- One sheet of a servo motor's stator core; 256 make a 128 mm stack, 768,000 a year.
- Datum: motor axis.
- Outside: aluminium housing, bore 104 JS7. The core must stay tight when both warm by 100 K; the housing's wall accepts up to 0.29 mm of interference.
- A 3 mm pin stands 1.2 mm into that bore, straight down, and sets the core's angle.
- Inside: four-pole rotor, 51.5 mm across, running with a 0.5 mm gap at 1500 rpm (50 Hz).
- Winding: 24 slots. Each takes 76 wires of 0.8 mm, 47 mm² over their enamel, inside 0.25 mm paper, at no more than 60% fill. Wires are fed in from the bore.

At 50 Hz ordinary 0.5 mm sheet keeps iron loss low, so the material is M400-50A. At 768,000 a year a progressive die is the only sensible tool.

The outside is 104.22 mm. The housing outgrows the core by about 0.11 mm at 100 K, and the fit stays tight. The bore is 52.5 mm for the gap.

Teeth are parallel, 3.3 mm wide, so flux density stays even along them and the slots widen outward to a round bottom at radius 44.2. That gives about 80 mm² inside the paper, a 59% fill. The slot mouth is 2 mm, enough for the wires to pass.

Behind the slots 7.9 mm of iron remains. Half a pole's flux needs about 6 × 3.3 × 0.64/2 = 6.3 mm at the teeth's density. Four notches, 3.2 wide and 1.6 deep, lie behind teeth rather than slots. One takes the pin, with 0.1 mm each side.

The part in FreeCAD (millimetres):

```python
"""Stator lamination, about the motor's axis.

Drawn with a slot along +x. In the motor the sheet is turned 7.5 degrees anticlockwise about z, which brings a notch straight down (-y), to the pin.
"""

from math import cos, radians, sin, tan

import FreeCAD as App
import Part
from FreeCAD import Vector

STATOR_D = 104
SHEET_T = 0.5
STATOR_BORE = 52.5
SHRINK_FIT = 0.22
SLOTS = 24
SLOT_PITCH = 360 / SLOTS
STATOR_ANGLE = SLOT_PITCH / 2  # the sheet's turn in the motor, not applied here: it brings a tooth, with a notch behind it, straight down
TOOTH_W, SLOT_MOUTH_W, TIP_X, SHOULDER_X, SLOT_END_X = 3.3, 2, 27.3, 28, 44.2
NOTCH_W, NOTCH_DEPTH, NOTCHES, PUNCH_R = 3.2, 1.5, 4, 0.3  # notches clock the sheets on the stacking mandrel, and the stack in the housing


def slope(length, degrees):
    return length * tan(radians(degrees))


def polar(r, degrees):
    return r * cos(radians(degrees)), r * sin(radians(degrees))


def turned(shape, degrees):
    return shape.rotated(Vector(0, 0, 0), Vector(0, 0, 1), degrees)


def slot_half_width(x):
    """The teeth are parallel, so a slot widens outward."""
    return slope(x, SLOT_PITCH / 2) - TOOTH_W / 2 / cos(radians(SLOT_PITCH / 2))


SLOT_CENTRE_X = (SLOT_END_X + TOOTH_W / 2) / (1 + sin(radians(SLOT_PITCH / 2)))
SLOT_R = SLOT_END_X - SLOT_CENTRE_X


def slot_mouth():
    return [(STATOR_BORE / 2 - 1, SLOT_MOUTH_W / 2), (TIP_X, SLOT_MOUTH_W / 2), (SHOULDER_X, slot_half_width(SHOULDER_X))]


def flank_point(centre_x, r):
    """Where a round about centre_x runs into a line along the tooth."""
    u, v = polar(r, 90 + SLOT_PITCH / 2)
    return centre_x + u, v


def round_ended(side, end_x):
    """Two flanks through the points of side, joined straight at the first and by an arc through end_x at the last."""
    points = [Vector(x, -y, 0) for x, y in reversed(side)] + [Vector(x, y, 0) for x, y in side]
    flanks = Part.makePolygon(points)
    end = Part.Arc(points[-1], Vector(end_x, 0, 0), points[0]).toShape()
    return Part.Face(Part.Wire([*flanks.Edges, end]))


def slot_sketch(mouth):
    """From its mouth along both teeth to the round bottom."""
    return round_ended([*mouth, flank_point(SLOT_CENTRE_X, SLOT_R)], SLOT_END_X)


def notch_cutters():
    floor_x = STATOR_D / 2 - NOTCH_DEPTH
    notch = Part.makeBox(NOTCH_DEPTH + 1, NOTCH_W, SHEET_T, Vector(floor_x, -NOTCH_W / 2, 0))
    corners = [e for e in notch.Edges if abs(e.CenterOfMass.x - floor_x) < 1e-6 and abs(e.CenterOfMass.y) > 1e-6]
    notch = notch.makeFillet(PUNCH_R, corners)
    return [turned(notch, k * 360 / NOTCHES - STATOR_ANGLE) for k in range(NOTCHES)]


slot = slot_sketch(slot_mouth()).extrude(Vector(0, 0, SHEET_T))

# the disc's seam is turned into a notch, the bore's lies in a slot
disc = turned(Part.makeCylinder((STATOR_D + SHRINK_FIT) / 2, SHEET_T), -STATOR_ANGLE)
lamination = disc.cut(Part.makeCylinder(STATOR_BORE / 2, SHEET_T))
lamination = lamination.cut([turned(slot, k * SLOT_PITCH) for k in range(SLOTS)])
lamination = lamination.cut(notch_cutters())

result = lamination
Part.show(result)
```
